The power electronics of a solar boat are to be put together on the bench and lowered as one unit into a sealed plastic case, 265 × 115 mm inside with 11.5 mm corners. From the case's centre, the carrier rests on four M4 bosses at ±118 and ±40 mm; it holds a 100 × 80 mm circuit board in the middle on M3 points at ±46 and ±36 mm, with at least 5 mm free under it, a 54 × 76 mm solar charger at one end and two 50 × 26 mm motor controllers at the other. Each controller passes 11 A at full thrust and no air moves in the case, so the carrier should spread their heat; four are needed a year. Six cable sockets are screwed into the case's end walls, above the carrier and after it is in; they reach in to 119 mm from the case's centre, and their moulded collars to 129 mm.

Heat decides the material. A plastic plate would leave each controller hot on its own spot, so I use 2 mm aluminium 5052, which carries the heat along the tray. The charger and controllers are stuck to it with heat-conducting tape and need no holes.

A flat laser-cut plate is enough. At 250 × 104 mm it leaves 7.5 mm at each end and 5.5 mm at each side of the case, and its 8 mm corners clear the case's rounded ones. On its way down it passes the socket collars with 4 mm at each end. The sockets themselves would overlap it by 6 mm, so they go in after the tray and come out before it is lifted again.

Four 4.5 mm holes pass the M4 screws into the case's bosses with some play. Four 4.2 mm holes take clinched M3 standoffs, which hold the board 6 mm above the metal. These are drilled and reamed after cutting, because a clinched seat needs a truer hole than the laser leaves. They are masked when the tray is anodised.

The part in build123d (millimetres):

```python
"""Power tray."""

from build123d import *

CASE_SCREWS = [(-118, 0), (118, 0)]
TRAY_SCREWS = [(x, y) for x, _ in CASE_SCREWS for y in (-40, 40)]
TRAY_L = 250
TRAY_W = 104
TRAY_T = 2
STANDOFF_D = 4.2
MAIN_BOARD = (100, 80)
BOARD_EDGE = 4
INTERFACE_X = 62
COMPUTER_AT = (-76, -6)
COMPUTER_HOLES = [(x, y) for x in (-24.5, 24.5) for y in (-39, 19)]  # the 58 x 49 pattern of single-board computers
CLEAR_4 = 4.5
SIDES = (1, -1)  # starboard, port; or stern, bow
CUT = Mode.SUBTRACT
UP = (0, 0, 1)
AFT = (1, 0, 0)
STARBOARD = (0, 1, 0)


def facing(at, way):
    """A place whose z axis points this way."""
    return Plane(origin=at, z_dir=way).location


def rod(axis, centres, d, first, last, mode=Mode.ADD):
    """Bosses or holes along an axis; centres are given in the other two coordinates."""
    k = "xyz".index(axis)
    with Locations(*[facing((*c[:k], (first + last) / 2, *c[k:]), (AFT, STARBOARD, UP)[k]) for c in centres]):
        Cylinder(d / 2, abs(last - first), mode=mode)


def plate(length, width, thick, corner, *holes):
    """A flat piece about the origin; holes are (centres, diameter)."""
    with BuildPart() as piece:
        with BuildSketch():
            RectangleRounded(length, width, corner) if corner else Rectangle(length, width)
        extrude(amount=thick)
        for centres, d in holes:
            rod("z", centres, d, 0, thick, CUT)
    return piece.part


def board_holes(size, x=0):
    return [(x + i * (size[0] / 2 - BOARD_EDGE), j * (size[1] / 2 - BOARD_EDGE)) for i in SIDES for j in SIDES]


def standoffs(side):
    if side < 0:
        return board_holes(MAIN_BOARD)
    return board_holes(MAIN_BOARD, INTERFACE_X) + [(COMPUTER_AT[0] + y, COMPUTER_AT[1] - x) for x, y in COMPUTER_HOLES]


result = plate(TRAY_L, TRAY_W, TRAY_T, 8, (TRAY_SCREWS, CLEAR_4), (standoffs(-1), STANDOFF_D))
```
